Six lithium cells, 18.4 mm in diameter (18.6 at most), 65 mm long and 45 g each, form a battery of two columns and three rows in a vacuum cleaner's body. The plus button, 6.6 mm across, takes up the last 1.2 mm of a cell's length. One identical piece at each end has to hold them apart. Strips 7 mm wide and 0.2 mm thick are welded to the cells' ends, some along the columns and some across, after the cells are in place. From the pack's middle, the body leaves 29 mm above and below and 25 mm to either side. Beyond the cells' ends there is 2.4 mm, which a 0.25 mm paper cover shares. A protection board, 64.6 x 32 x 1 mm, must be held along one side, with a way for wires from the strips. The cells get warm and may fail hot. With two in each battery, 200,000 are needed a year.

Heat and the risk of fire point to PC-ABS V0, injection moulded.

Six short tubes, 5.8 mm deep with 18.6 mm bores, stand on a 2 mm plate. At a pitch of 19.7 mm, about 1 mm of plastic stays between neighbouring cells. Full tubes, 21 mm across, would make the carrier 60.4 mm high, but there is only 58 mm. The four outer tubes are therefore cut open at top and bottom, and the carrier is 57.2 mm high.

One window, 27.5 x 47.2 mm, exposes the cells' ends for welding. It takes strips in both directions, so the same moulding serves both ends. The plate's rim still stops each cell's minus end. At the plus end the button fits into the window, and the can's shoulder lies 1.2 mm short of the rim. The cells are therefore glued into both carriers, so that no knock loads the welded strips.

Two corner posts have slots 1.15 mm wide for the board's edges, so the board needs no screws. Two notches in the plate lead the wires from the window to the board's side, under the paper cover.

The model, in FreeCAD:

```python
"""Cell carrier. Six tubes keep the cells apart, the outer four open at top and bottom; the links (the welded strips) lie in the window, and two corners hold the board.

From the pack's middle, x runs toward the board and y along the columns; z runs from the cells' ends into the pack."""

import FreeCAD as App
import Part
from FreeCAD import Vector
from math import radians, tan

DRAFT = 0.6
POCKET_D = 18.6
CELL_PITCH = 19.7
TUBE_D = POCKET_D + 2.4
TUBE_L = 5.8
CARRIER_T = 2
LINK_W = 7
PACK_BOARD_Y = (CELL_PITCH + TUBE_D) / 2 + 0.1
PACK_BOARD_W = 32
PACK_BOARD_T = 1


def pad(u0, u1, v0, v1, z, depth, draft=DRAFT):
    """Extrudes a rectangle; it narrows by the draft as it goes, or widens if that is negative."""
    d = abs(depth) * tan(radians(draft))
    ends = []
    for inset, height in ((0, z), (d, z + depth)):
        a0, a1, b0, b1 = u0 + inset, u1 - inset, v0 + inset, v1 - inset
        corners = [(a0, b0), (a1, b0), (a1, b1), (a0, b1), (a0, b0)]
        ends.append(Part.makePolygon([Vector(a, b, height) for a, b in corners]))
    return Part.makeLoft(ends, True, True)


def peg(x, y, z, d, length, draft=DRAFT):
    """A round post or hole of diameter d at its base."""
    end = d / 2 - length * tan(radians(draft))
    cone = Part.makeCone(d / 2, end, length, Vector(x, y, z))
    # Turn the seam toward the pack's end, where the flat cuts it away
    return cone.rotated(Vector(x, y, z), Vector(0, 0, 1), 90 if y > 0 else -90)


def rounded_rect(x, y, z, r):
    """A rectangle from -x to x and -y to y with corners of radius r."""
    centers = [(x - r, y - r), (r - x, y - r), (r - x, r - y), (x - r, r - y)]
    arcs = [
        Part.makeCircle(r, Vector(a, b, z), Vector(0, 0, 1), 90 * i, 90 * (i + 1))
        for i, (a, b) in enumerate(centers)
    ]
    edges = []
    for arc, following in zip(arcs, arcs[1:] + arcs[:1]):
        edges += [arc, Part.makeLine(arc.Vertexes[-1].Point, following.Vertexes[0].Point)]
    return Part.Wire(edges)


u, v, edge = (CELL_PITCH + LINK_W) / 2 + 0.4, CELL_PITCH + LINK_W / 2 + 0.4, PACK_BOARD_W / 2
cells = [(x * CELL_PITCH, y * CELL_PITCH) for x in (-0.5, 0.5) for y in (-1, 0, 1)]

# Base plate, tubes and board corners
part = Part.makeBox(2 * u + 4, 2 * v + 4, CARRIER_T, Vector(-u - 2, -v - 2, -CARRIER_T))
for x, y in cells:
    part = part.fuse(peg(x, y, -CARRIER_T, TUBE_D, CARRIER_T + TUBE_L, 1))
for s in (-1, 1):
    v0, v1 = sorted((s * (edge - 1.5), s * (edge + 1.4)))
    part = part.fuse(
        pad(u + 2, PACK_BOARD_Y + PACK_BOARD_T + 1.4, v0, v1, -CARRIER_T, CARRIER_T + TUBE_L - 1)
    )

# Board slot
part = part.cut(
    pad(PACK_BOARD_Y, PACK_BOARD_Y + PACK_BOARD_T + 0.15, -edge - 0.1, edge + 0.1, 0, TUBE_L, -DRAFT)
)

# Cell pockets, the outer four open at top and bottom
for x, y in cells:
    part = part.cut(peg(x, y, 0, POCKET_D, TUBE_L, -DRAFT))
opening = pad(-5.5, 5.5, -3, 3, 0, TUBE_L, -1)
for x in (-CELL_PITCH / 2, CELL_PITCH / 2):
    for y in (-CELL_PITCH - POCKET_D / 2, CELL_PITCH + POCKET_D / 2):
        part = part.cut(opening.translated(Vector(x, y, 0)))

# Flat ends
end_y = CELL_PITCH + 8.9
part = part.common(
    Part.makeBox(60, 2 * end_y, CARRIER_T + TUBE_L, Vector(-30, -end_y, -CARRIER_T))
)

# Window for the links
d = CARRIER_T * tan(radians(1))
top = rounded_rect(u, v, 0, 1.5)
bottom = rounded_rect(u + d, v + d, -CARRIER_T, 1.5 + d)
window = Part.makeLoft([top, bottom], True, True)
part = part.cut(window)
notch = pad(u - 1, u + 8, -2.6, 2.6, 0, -CARRIER_T, -1)
for y in (-CELL_PITCH / 2, CELL_PITCH / 2):
    part = part.cut(notch.translated(Vector(0, y, 0)))

result = part.removeSplitter()
Part.show(result)
```
